We need the two-wheel rocking arm that trails on each side of a small rover. One piece should serve left and right, at 100 a year.

Measure from its pivot at the inner face: x along the rover, y outward, z up. It swings on a 4 mm sleeve with 10.4 mm free between a washer and the screw's head. Inboard lies the carrying arm, 10 mm square, from y −1 to −11, with its underside at z −5; behind the pivot that underside slopes 6° down. The swing must end at 36° with the front wheel up and 30° with it down. The hull's wall stands at y −12.

Axles are at x ±30, z −42. Each motor is 12 x 10 mm and up to 26 long, faceplate at y 16.6, in a cap that seats at y 10 and is held 9 mm below the axle by a 2.2 mm tapping screw, which reaches in to y 2. Two 1.1 mm leads reach each motor. One wheel may take 8 N at y 24. Expect dry sand and 50 °C.

Serving both sides means a shape that is symmetrical about the pivot. Two 9 mm wide arms slope down at 35° and drop to a foot at each axle. The plate is 10 mm thick, which leaves 0.4 mm of end play on the sleeve (0.2 at each face), in a reamed 4.1 mm bore.

It is PETG, printed outer face down so that the layers run along the arms. One loaded wheel gives 8 x 19 = 152 N·mm on a 9 x 10 mm leg, about 1 MPa. With the rover level it also bends the sloping arm, by up to 8 x 30 = 240 N·mm at the pivot. The mouth of the lead channel leaves 5.4 mm of the arm's 10 mm thickness, so that is 240 / (5.4 x 9² / 6), about 3 MPa, still far below the 45 MPa or so at which PETG yields.

The motors are longer than the plate is thick, so the feet reach inward to y −11, 1 mm from the hull. Their pockets close round the motor's can against sand.

A lug reaches 4 mm under the carrying arm. Both its flanks slope 36°: the flat underside stops one way at 36°, and the 6° slope behind the pivot stops the other at 30°. The lug's root runs into the arms at 45°. Leads go down 3.6 mm channels from the top of each arm.

CAD program (CadQuery, mm):

```python
"""Bogie. The origin is the brief's, but here y is up and z points outward. The rocker is the arm that carries it."""

import math
import cadquery as cq

LEAD_IN, BORE_LEAD_IN = 0.3, 0.5
EDGE_BREAK = 0.5
BOGIE_RISE = 36
WASHER_T = 0.8
TAPPING_PILOT = 1.9
PIVOT_BORE = 4.1
END_PLAY = 0.2  # what the sleeve's length leaves at each face of the piece that swings
BODY_W = 90
GAP = WASHER_T + END_PLAY
BEAM = 10  # square section
ROCKER_Y = BODY_W / 2 + GAP  # its inner face
AXLE_DROP = 42
WIRE_WAY, WIRE_BEND = 3.6, 4  # channel for the motor's leads
FUNNEL_L, FUNNEL_W, FUNNEL_DEEP, FUNNEL_TAPER = 8.5, 4.6, 3, 1  # its oval mouth
WIRE_EXIT = 11  # above the axle, on the leg's inner face
BOGIE_Y = ROCKER_Y + BEAM + GAP  # its inner face
BOGIE_HALF, BOGIE_SLOPE, BOGIE_ARM, BOGIE_KNEE_R, BOGIE_APEX_R, BOGIE_FUNNEL_X = 30, 35, 9, 4, 2, 7.8
LUG_HALF, LUG_T, LUG_IN = 12, 3.5, 4  # stop lug that reaches under the rocker
SLOPE = math.tan(math.radians(BOGIE_SLOPE))
BOGIE_WAY = [(4.5, 6), (7, -7 * SLOPE), (BOGIE_HALF, -BOGIE_HALF * SLOPE), (BOGIE_HALF, WIRE_EXIT - AXLE_DROP)]
MOTOR_W = 12
MOTOR_H = 10
GEARBOX_L = 9
MOTOR_L = 26  # at most, from its faceplate to the end of its rear bearing
SEAT_W, SEAT_H, SEAT_PLAY, SEAT_BACK, SEAT_SLOT = 15.6, 13.6, 0.3, 1.4, 2.6
CAN_PLAY = 0.2  # a push fit round the motor's can
MOUTH_Y = BOGIE_Y + BEAM
SEAT_L = MOUTH_Y - ROCKER_Y
KEEL_D, KEEL_DROP, KEEL_L = 6.6, 9, 10.6  # boss for the cap's screw
MOTOR_ROOM = 0.2
MOTOR_FACE = MOTOR_L + MOTOR_ROOM + SEAT_BACK - SEAT_L  # beyond the seat's mouth


def bore(d, deep):
    """A hole down from z = 0, with its lead-in."""
    return (
        cq.Workplane("XZ")
        .polyline([(0, 0), (d / 2 + BORE_LEAD_IN, 0), (d / 2, -BORE_LEAD_IN), (d / 2, -deep), (0, -deep)])
        .close()
        .revolve(360, (0, 0, 0), (0, 1, 0))
    )


def seat_block():
    """The foot of a leg, with its mouth on z = 0 and the motor's axis on z."""
    rise = KEEL_DROP + KEEL_D / 2 - SEAT_H / 2
    keel = (  # keel for the cap's screw
        cq.Workplane("XY")
        .moveTo(-KEEL_D / 2, -SEAT_H / 2)
        .lineTo(-KEEL_D / 2, -KEEL_DROP)
        .threePointArc((0, -KEEL_DROP - KEEL_D / 2), (KEEL_D / 2, -KEEL_DROP))
        .lineTo(KEEL_D / 2, -SEAT_H / 2)
        .close()
        .extrude(-KEEL_L - rise)
    )
    slant = (
        cq.Workplane("YZ")
        .polyline([(-SEAT_H / 2, -KEEL_L - rise), (-SEAT_H / 2 - rise, -KEEL_L), (-SEAT_H / 2 - rise, -KEEL_L - rise)])
        .close()
        .extrude(KEEL_D, both=True)
    )
    return cq.Workplane("XY").rect(SEAT_W, SEAT_H).extrude(-SEAT_L).union(keel).cut(slant)


def seat_room(way):
    """What is hollow in a foot: the pocket for the N20's 12 x 10 section, the slot for its tabs, open toward way, and the screw's pilot."""
    can, corner, gears = (MOTOR_W + CAN_PLAY) / 2, math.hypot(MOTOR_W, MOTOR_H) / 2 + SEAT_PLAY, MOTOR_FACE - GEARBOX_L - SEAT_PLAY
    width, height = MOTOR_W + SEAT_PLAY, MOTOR_H + SEAT_PLAY
    pocket = (  # behind the gearbox it closes round the can, so that sand from the slot can't reach the gears
        cq.Workplane("XZ")
        .polyline([(0, 0), (0, SEAT_BACK - SEAT_L), (can, SEAT_BACK - SEAT_L), (can, gears - corner + can), (corner, gears), (corner, 0)])
        .close()
        .revolve(360, (0, 0, 0), (0, 1, 0))
        .intersect(cq.Workplane("XY").rect(width, height).extrude(-SEAT_L))
    )
    lead_in = (
        cq.Workplane("XY")
        .rect(width + 2 * LEAD_IN, height + 2 * LEAD_IN)
        .workplane(offset=-LEAD_IN)
        .rect(width, height)
        .loft(ruled=True)
    )
    slot = (
        cq.Workplane("XY", origin=(way * (SEAT_W - MOTOR_W) / 2, 0, -SEAT_L))
        .rect(SEAT_W, SEAT_SLOT)
        .extrude(SEAT_BACK)
    )
    pilot = cq.Workplane("XY", origin=(0, -KEEL_DROP, 0)).circle(TAPPING_PILOT / 2).extrude(1 - KEEL_L)
    return pocket.union(lead_in).union(slot).union(pilot)


def wire_way(points):
    """A channel down the middle of a leg that comes out of its inner face."""
    corners = [cq.Vector(x, y, BEAM / 2) for x, y in points] + [cq.Vector(*points[-1], -0.5)]
    path = cq.Wire.makePolygon(corners).fillet(WIRE_BEND)
    start = cq.Plane(origin=corners[0], normal=corners[1] - corners[0])
    return cq.Workplane(start).circle(WIRE_WAY / 2).sweep(path)


def funnel():
    """The oval mouth of a channel, down from z = 0."""
    return (
        cq.Workplane("XY")
        .slot2D(FUNNEL_L, FUNNEL_W)
        .workplane(offset=-FUNNEL_DEEP)
        .slot2D(FUNNEL_L - 3 * FUNNEL_TAPER, FUNNEL_W - 2 * FUNNEL_TAPER)
        .loft()
    )


apex, foot = BOGIE_ARM / 2 / math.cos(math.radians(BOGIE_SLOPE)), SEAT_H / 2 - AXLE_DROP
outer, inner = BOGIE_HALF + BOGIE_ARM / 2, BOGIE_HALF - BOGIE_ARM / 2
ridge, fall = -BEAM / 2 / math.cos(math.radians(BOGIE_RISE)), LUG_HALF * math.tan(math.radians(BOGIE_RISE))

arm = [(0, -apex), (inner, -apex - inner * SLOPE), (inner, foot), (outer, foot), (outer, apex - outer * SLOPE), (0, apex)]
bogie = (
    cq.Workplane("XY")
    .polyline(arm + [(-x, y) for x, y in reversed(arm[1:-1])])
    .close()
    .extrude(BEAM)
)
bogie = bogie.edges("|Z").filter(lambda e: abs(e.Center().x) > outer - 1 and e.Center().y > foot + 1).fillet(BOGIE_KNEE_R)
bogie = bogie.edges("|Z").filter(lambda e: abs(e.Center().x) < 1).fillet(BOGIE_APEX_R)
bogie = bogie.faces(">Z").edges().filter(lambda e: e.Center().y > foot + 1).chamfer(EDGE_BREAK)

# the rocker's flat underside lands on its front flank, and the slope behind the pivot on its rear one
lug = cq.Face.makeFromWires(
    cq.Wire.makePolygon(
        [
            cq.Vector(0, ridge, 0),
            cq.Vector(-LUG_HALF, ridge - fall, 0),
            cq.Vector(-LUG_HALF, ridge - fall - LUG_T, 0),
            cq.Vector(0, ridge - LUG_T, 0),
            cq.Vector(LUG_HALF, ridge - fall - LUG_T, 0),
            cq.Vector(LUG_HALF, ridge - fall, 0),
        ],
        close=True,
    )
)
bogie = bogie.union(cq.Workplane(obj=cq.Solid.extrudeLinear(lug, cq.Vector(0, 0, -GAP - LUG_IN))))
for lift in (0, LUG_T / 2):  # its root runs into the arms at 45 degrees
    root = cq.Solid.extrudeLinear(lug, cq.Vector(0, LUG_T + 2, LUG_T + 2))
    bogie = bogie.union(cq.Workplane(obj=root).translate((0, lift, 0)))

for way in (-1, 1):
    seat = (way * BOGIE_HALF, -AXLE_DROP, BEAM)
    mouth = (
        funnel()
        .rotate((0, 0, 0), (1, 0, 0), -90)
        .rotate((0, 0, 0), (0, 0, 1), -way * BOGIE_SLOPE)
        .translate((way * BOGIE_FUNNEL_X, apex - BOGIE_FUNNEL_X * SLOPE, BEAM / 2))
    )
    bogie = (
        bogie.union(seat_block().translate(seat))
        .cut(seat_room(way).translate(seat))
        .cut(wire_way([(way * x, y) for x, y in BOGIE_WAY]))
        .cut(mouth)
    )

bogie = bogie.cut(bore(PIVOT_BORE, BEAM).rotate((0, 0, 0), (1, 0, 0), 180))

result = bogie
```
